Front shell of a toy robot's torso, which also holds its lamp board. Folded into a car, the torso lies face down. Depths are from the frame's flat front, heights from the lower screws, widths from the middle; all in millimetres.

- Frame: 2.6 mm tapping screws from behind, 22 wide at height 0 and 35.6 wide at 55.
- Lamp board: 57 × 53 × 1, its front 13.9 deep, heights 11 to 64. Holes for 2.2 mm screws at 21 wide, 16 high, and 23.6 wide, 51 high.
- Light must come out at the chest, heights 51 to 64, and at the belly, 11 to 36, through separate clear lenses.
- Two cables leave the board's top edge 23 wide.
- Ribs stand on the frame's front, two on each side: one 29 to 31.2 wide and 9.2 deep, from 22 below to 64 above; one 14.7 to 17.2 wide and 11.8 deep, from height 20 up past the shell's top, where its lug, 13 to 17.2 wide, crosses at 68.6.
- In the car the floor lies 28.2 deep; keep 5 clear.
- Room: 49 to each side, from 33 below to 70 above.
- It should look like layered, ribbed plating, and survive falls from a table.
- 100,000 a year.

The floor sets the depth. The highest detail stands 22.9 mm from the frame, which leaves 5.3 mm in the car.

I mould the whole shell in one piece of ABS, drawn forward. Separate plates would look the same and cost more tools and screws. Four stepped tiers carry raised chest pads, thighs and a middle stack. The inside follows these steps with a 1.6 mm wall, so that they do not sink. The small details would sink as solid lumps: the piston's foot on each thigh would be 5.1 mm thick. So they are cored from behind to about 2 mm, and only those under 2.5 mm wide stay solid. The pilot holes core what lies ahead of the screws. At 16 mm deep, the lower ones would leave 6.9 mm to the piston's face and the upper ones 3.8 mm to the chest pads' faces. They are 21 and 18 mm deep, which leaves 1.9 and 1.8 mm. The lower holes' core pins are ten times as long as they are wide, so they are separate inserts, and a bent one can be changed. Ten ribs on each flank run along the draw, which gives plated sides without slides.

Four bosses of 5.5 mm reach back to the frame, and four of 4.6 mm end at the lamp board. All grow toward their roots, which are buried in the front wall. Their pilot holes are blind, so no screw shows.

Two windows, a wide hexagon at the chest and a shield at the belly, take the lenses. A notch in the top edge on each side lets the board's cables out and the frame's inner rib through.

The part in CadQuery (millimetres):

```python
"""Armour, drawn where it stands in the robot: x is the width from the middle, forward is -y, z is up.
The frame's flat front lies at y = -86.8, the lower screws at z = 130."""

import math
import cadquery as cq

WALL = 1.6
DRAFT, CORE_DRAFT = 0.8, 0.55  # degrees, on walls and on core pins
PILOT = 2.1
BOSS = 5.5
SMALL_PILOT = 1.75
SMALL_BOSS = 4.6
BACK_Y = (-86.8, -85)
TORSO_FACE = -104.3
BREAST = [(29, 137.5), (31.5, 140), (31.5, 195), (29, 197.5)]  # the front tier, over the lamp board
CHEST_PLATE = [(32, 169), (45, 174), (43.8, 192), (36, 197.5)]
WAIST = [(35.5, 148), (35.5, 178)]
HIPS = [(24, 102.5), (34, 104), (38.5, 110), (40.5, 140), (38.5, 153), (30, 158)]
TIERS = ((BREAST, TORSO_FACE, 2), (CHEST_PLATE, -97.5, 2), (WAIST, -98, 1.5), (HIPS, -99, 3))  # half outline, face and bevel
PECTORAL = [(24, 171.5), (36, 173.5), (41.8, 179), (41.8, 191), (36, 196), (23, 195), (17.5, 182)]
THIGH = [(15, 107), (30, 106), (34, 112), (37, 140), (34, 153), (27, 157.5), (14, 156), (11, 128)]
THIGH_PLATE = [(15.5, 123), (21, 120), (27, 127), (30, 146), (27, 153.5), (19, 154), (14.6, 149)]
KNEE = [(18, 102.8), (27, 102.8), (28.8, 106), (28, 112), (17.2, 112), (16.6, 106)]
PISTON_X = 22.6
STACK = (([(6.5, 104.5), (9, 108), (7.5, 113.7)], -102.6, 1.2, -0.2), ([(4, 113.5), (6.8, 122)], -104, 1, -0.3), ([(3.4, 121.8), (6, 127), (5.6, 136.3)], -106, 2.2, 0),
         ([(9, 167.5), (15, 171.5), (14, 177), (11, 179.6)], -108.4, 1.8, 0))  # up the middle to the badge: half outline, face, bevel and slope
FLANK_RIBS = ((39.6, 136.5, 1.6, 6), (39.8, 140, 1.6, 6), (39.3, 143.5, 1.6, 6), (38.6, 148, 3, 8), (36, 153.6, 3, 9), (37.6, 109.5, 4, 9.5), (34.8, 165, 2, 9),
              (44, 178, 2, 5), (43.7, 182.5, 2, 4), (43.4, 187, 2, 3))  # x of its foot, z, width and length from the back
CHEST_LAMP = [(10, 181), (17.6, 190.5), (16.6, 193.8)]
BELLY_LAMP = [(4.5, 141), (10, 151), (12.8, 160.5), (6, 166.2)]
ARMOUR_SCREWS = [(35.6, 185), (22, 130)]  # (x, z)
TORSO_BOARD_Y = -100.7
TORSO_BOARD_SCREWS = [(23.6, 181), (21, 146)]
HARNESS_NOTCH = (28.6, -100.4)  # in the armour's top, over the lamp sockets
STAY_X = (14.7, 17.2)  # faces of the frame's inner rib, which passes through the notch


def tan(degrees):
    return math.tan(math.radians(degrees))


def spot(axis, uv, level):
    """The point of an outline that is seen along the axis: (y, z) along x, (x, z) along y, (x, y) along z."""
    u, v = uv
    return cq.Vector(*{"x": (level, u, v), "y": (u, level, v), "z": (u, v, level)}[axis])


def polar(centre, r, degrees):
    return centre[0] + r * math.cos(math.radians(degrees)), centre[1] + r * math.sin(math.radians(degrees))


def rect(u0, u1, v0, v1):
    return [(u0, v0), (u1, v0), (u1, v1), (u0, v1)]


def whole(half):
    """A half outline and its mirror image."""
    return [*half, *[(-u, v) for u, v in reversed(half) if u]]


def both(*shapes):
    return [*shapes, *[shape.mirror("YZ") for shape in shapes]]


def group(shapes):
    return cq.Workplane().newObject(shapes)


def inset(outline, by):
    points = [complex(*p) for p in outline]
    turn = 1j * math.copysign(1, sum((a.conjugate() * b).imag for a, b in zip(points, points[1:] + points[:1])))
    normals = [turn * (b - a) / abs(b - a) for a, b in zip(points, points[1:] + points[:1])]
    moved = [p + by * (m + n) / (1 + (m.conjugate() * n).real) for p, m, n in zip(points, normals[-1:] + normals, normals)]
    return [(p.real, p.imag) for p in moved]


def closed(rings):
    faces = [cq.Face.makeFromWires(cq.Wire.makePolygon(ring, close=True)) for ring in rings]
    return cq.Solid.makeSolid(cq.Shell.makeShell(faces))


def prism(axis, outline, root, tip, draft=DRAFT):
    """The outline at root, narrowing by its draft toward tip."""
    a = [spot(axis, p, root) for p in outline]
    b = [spot(axis, p, tip) for p in inset(outline, abs(tip - root) * tan(draft))]
    return closed([a, b, *[(a[k - 1], a[k], b[k], b[k - 1]) for k in range(len(a))]])


def post(axis, at, d, root, tip, draft=DRAFT):
    """A round boss that is d across at its tip and grows toward its root."""
    length = abs(tip - root)
    return cq.Solid.makeCone(d / 2 + length * tan(draft), d / 2, length, spot(axis, at, root), spot(axis, (0, 0), tip - root))


def pilot(axis, at, mouth, deep, d=PILOT):
    """The blind hole for a tapping screw, with its lead-in."""
    way = math.copysign(1, deep)
    return post(axis, at, d - 2 * abs(deep) * tan(CORE_DRAFT), mouth - way, mouth + deep, CORE_DRAFT).fuse(post(axis, at, d - 0.2, mouth - 0.1 * way, mouth + 0.6 * way, 30))


def side_of(point, normal):
    normal = normal.normalized()
    return normal, normal.dot(point)


def facets(planes, wall, open_to):
    """The convex body behind the planes; with wall, the room inside it, which runs out through the face that looks open_to."""
    planes = [(n, d + 1 if wall and n.dot(open_to) > 0.9999 else d - wall) for n, d in planes]
    rings = []
    for k, (normal, far) in enumerate(planes):
        face = cq.Plane(origin=normal * far, normal=normal)
        ring = [face.toWorldCoords(corner) for corner in rect(-900, 900, -900, 900)]
        for n, d in planes[:k] + planes[k + 1:]:
            over, kept = [n.dot(p) - d for p in ring], []
            for i, p in enumerate(ring):
                if over[i - 1] * over[i] < 0 and min(abs(over[i - 1]), abs(over[i])) > 1e-8:
                    kept.append(ring[i - 1] + (p - ring[i - 1]) * (over[i - 1] / (over[i - 1] - over[i])))
                if over[i] <= 1e-8:
                    kept.append(p)
            ring = kept
        if len(ring) > 2:
            rings.append(ring)
    return closed(rings)


def pod(axis, outline, root, face, bevel=0.0, tilt=(0, 0), wall=0.0, lean=DRAFT):
    """A raised panel with a convex outline, a bevelled edge and a face that may slope."""
    way, middle = math.copysign(1, face - root), [sum(c) / len(outline) for c in zip(*outline)]
    on_face = lambda p, down=0.0: spot(axis, p, face - way * down + sum(t * (c - m) for t, c, m in zip(tilt, p, middle)))
    out, inner, wider = spot(axis, (0, 0), way), inset(outline, bevel), inset(outline, -10 * tan(lean))
    threes = [[on_face(p) for p in outline[:3]]]
    for k, p in enumerate(outline):
        threes.append([on_face(outline[k - 1], bevel), on_face(p, bevel), on_face(p, bevel) - out * 10 + spot(axis, wider[k], 0) - spot(axis, p, 0)])
        if bevel:
            threes.append([on_face(outline[k - 1], bevel), on_face(p, bevel), on_face(inner[k])])
    planes, within = [side_of(spot(axis, middle, root), out * -1)], on_face(middle, bevel + 0.1)
    for a, b, c in threes:
        normal = (b - a).cross(c - a)
        planes.append(side_of(a, normal if normal.dot(a - within) > 0 else normal * -1))
    return facets(planes, wall, out * -1)


def thigh(depth):
    return pod("y", THIGH, BACK_Y[0] - 4, -105.4, 3.5, (0.14, -0.05), depth, 1)


def armour_body(depth):
    back = BACK_Y[0]
    tiers = [pod("y", whole(half), back, face, bevel, wall=depth, lean=1) for half, face, bevel in TIERS]
    stack = [pod("y", whole(half), back - 4, face, bevel, (0, slope), depth, 2) for half, face, bevel, slope in STACK]
    pads = [pod("y", PECTORAL, back - 4, -106.8, 2.2, (0.18, 0), depth, 1), thigh(depth), pod("y", THIGH_PLATE, back - 4, -108.2, 2.4, (0.03, -0.085), depth, 3),
            pod("y", KNEE, back, -107, 1.4, (0, -0.4), depth, 1)]
    return [*tiers, *stack, *both(*pads)]


back, face = BACK_Y[0], TORSO_FACE + 1
about = lambda half: [(PISTON_X + u, v) for u, v in whole(half)]
armour = cq.Workplane().union(group(armour_body(0)))
details = [
    pod("y", inset(PECTORAL, 3.4), -104, -107.4, 0.4, (0.18, 0)),  # badge field
    pod("y", about([(2.6, 111.6), (4.4, 116), (3.4, 120.5)]), -103, -108.4, 1.6),  # piston: foot, rod and barrel
    pod("y", about([(1.6, 120), (1.6, 128)]), -104, -108.8, 0.9),
    pod("y", about([(2, 127), (2.8, 129), (2.8, 135), (1.8, 137.5)]), -105, -109.7, 1.3),
    prism("y", [(27.2, 126), (29, 125.5), (34.4, 139), (33.6, 144), (31, 140.5)], -101, -110).intersect(thigh(-1.1)),  # blade
    pod("y", [(21, 166.4), (35, 170.6), (35, 172.2), (21, 168.2)], -97, -106.4, 0.5, (0.1, 0)),  # bar under the chest
    pod("y", [(24, 159.6), (30, 160), (30, 167), (24, 165.2)], face, -105.5, 0.6),  # rib plate
    post("y", (18.8, 162.6), 6, face, -105.6, 10), post("y", (18.8, 162.6), 2.8, -105, -107.4, 25), post("y", (31.6, 150), 2.4, -102, -106.4, 10),
    *[pod("y", rect(x - 1, x + 2.3, z - wide / 2, z + wide / 2), back, back - long, 0.5, lean=1) for x, z, wide, long in FLANK_RIBS],
]
armour = armour.union(group([*both(*details), pod("y", whole([(4, 136), (6.5, 139.8)]), -98, -106.4, 0.8)]))
armour = armour.cut(group(armour_body(WALL)))
# cores behind the details that are over 2.5 wide, to about 2 under their faces; they stay clear of the lower screws' bosses
cores = [prism("y", outline, -97, floor) for outline, floor in (
    (about([(1.6, 113.2), (2.8, 116), (2.1, 118.9)]), -106.4), (about([(0.6, 121.4), (0.6, 126.5)]), -106.8), (about([(1.4, 133.4), (1.4, 135.7)]), -107.8),  # piston: foot, rod and barrel
    ([(30.1, 133), (31, 133), (33.2, 139), (31.9, 139.5)], -103.9), (rect(25.5, 28.5, 161.3, 164.3), -103.6))]  # blade and rib plate
cores += [post("y", (18.8, 162.6), 2.2, -97, -105.2),
          *[prism("y", rect(x - 4, x + 0.3, z + 1 - wide / 2, z - 1 + wide / 2), -85, back + 2 - long) for x, z, wide, long in FLANK_RIBS if wide > 2]]
middle = [prism("y", whole(half), -97, floor) for half, floor in (([(2, 134.5), (4.8, 140.2)], -102.6), ([(2.8, 137.2), (3.6, 138.6)], -104.5))]  # under the belly lamp, in two steps
armour = armour.cut(group([*both(*cores), *middle]))
armour = armour.cut(group([prism("y", whole(lamp), -100, -110) for lamp in (CHEST_LAMP, BELLY_LAMP)]))
pockets = [prism("y", outline, -110, -100).cut(thigh(0.6)) for outline in ([(30, 122), (33.4, 126), (34.2, 133.5), (30.6, 126.5)], [polar((29.2, 118), 1.6, 60 * k) for k in range(6)])]
armour = armour.cut(group(both(*pockets, prism("y", rect(STAY_X[0] - 0.4, HARNESS_NOTCH[0], 192, 200), -85, HARNESS_NOTCH[1]))))
# bosses for the frame and the lamp board
armour = armour.union(group(both(*[post("y", at, BOSS, root, back) for at, root in zip(ARMOUR_SCREWS, (-105.2, -106.7))],
                                 *[post("y", at, SMALL_BOSS, root, TORSO_BOARD_Y) for at, root in zip(TORSO_BOARD_SCREWS, (-107.4, -107.9))])))
armour = armour.cut(group(both(*[pilot("y", at, back, -deep) for at, deep in zip(ARMOUR_SCREWS, (18, 21))],
                               *[pilot("y", at, TORSO_BOARD_Y, -6.3, SMALL_PILOT) for at in TORSO_BOARD_SCREWS])))

result = armour
```
